Two of these hold a perforated guard at a distance round a hot fogger barrel.

- Inside: the barrel, a thin stainless tube 64 mm in diameter. The part is welded to it.
- Outside: the guard, 0.8 mm sheet with a 78.4 mm bore, pushed on from the end. Two M4 screws hold it at each collar, 50° to each side of the lowest point.
- At one collar a 1 mm strap lies over the guard under the screw heads. M4 × 8 screws are used there and M4 × 6 at the other; neither may touch the barrel.
- A 5 mm pipe runs along the underside, its centre 35.8 mm from the barrel's axis. It slides lengthwise by about 10 mm as the engine heats.
- The barrel is too hot for plastics or rubber.

The part fills the gap between barrel and guard, so it is a flat ring: 64.2 mm bore, 78.2 mm outside. That leaves 0.1 mm all round at both, enough to slide the barrel in and the guard over.

The pipe lies in the middle of that 7 mm gap. A hole for it would leave almost no metal on either side, so I cut the ring right through with a 6 mm slit. The pipe has 0.5 mm on each side and slides freely. Once the open ring is welded to the barrel it needs no closed shape.

A thickness of 8 mm gives the M4 threads 2 mm of metal on each side. They run radially through the ring. The longer screw under the strap ends 1 mm short of the barrel.

Stainless 304 matches the barrel for welding and heat. The profile is laser-cut from plate, then drilled and tapped twice.

The model, in CadQuery:

```python
"""Guard collar. z runs along the barrel and +x points down."""

import math
import cadquery as cq

GUARD_T = 0.8
BARREL_GUARD_D = 80
MUZZLE_D = 64
COLLAR_T = 8
PIPE_D = 5


def polar(r, degrees):
    return (r * math.cos(math.radians(degrees)), r * math.sin(math.radians(degrees)))


GUARD_SCREW_ANGLE = 50


def guard_taps(r, t, depth):
    taps = cq.Workplane()
    for s in (-1, 1):
        mouth = cq.Plane(
            origin=(*polar(r, s * GUARD_SCREW_ANGLE), t / 2),
            xDir=(0, 0, 1),
            normal=(*polar(-1, s * GUARD_SCREW_ANGLE), 0),
        )
        taps = taps.add(cq.Workplane(mouth).circle(4 / 2).extrude(depth))
    return taps.combine()


COLLAR_R = BARREL_GUARD_D / 2 - GUARD_T - 0.1

collar = (
    cq.Workplane("XY")
    .circle(COLLAR_R)
    .circle(MUZZLE_D / 2 + 0.1)
    .extrude(COLLAR_T)
)
pipe_slot = (
    cq.Workplane("XY")
    .center(COLLAR_R, 0)
    .rect(20, PIPE_D + 1)  # the solution pipe slides in here
    .extrude(COLLAR_T)
)
collar = collar.cut(pipe_slot).cut(guard_taps(COLLAR_R, COLLAR_T, 7.5))

result = collar
```
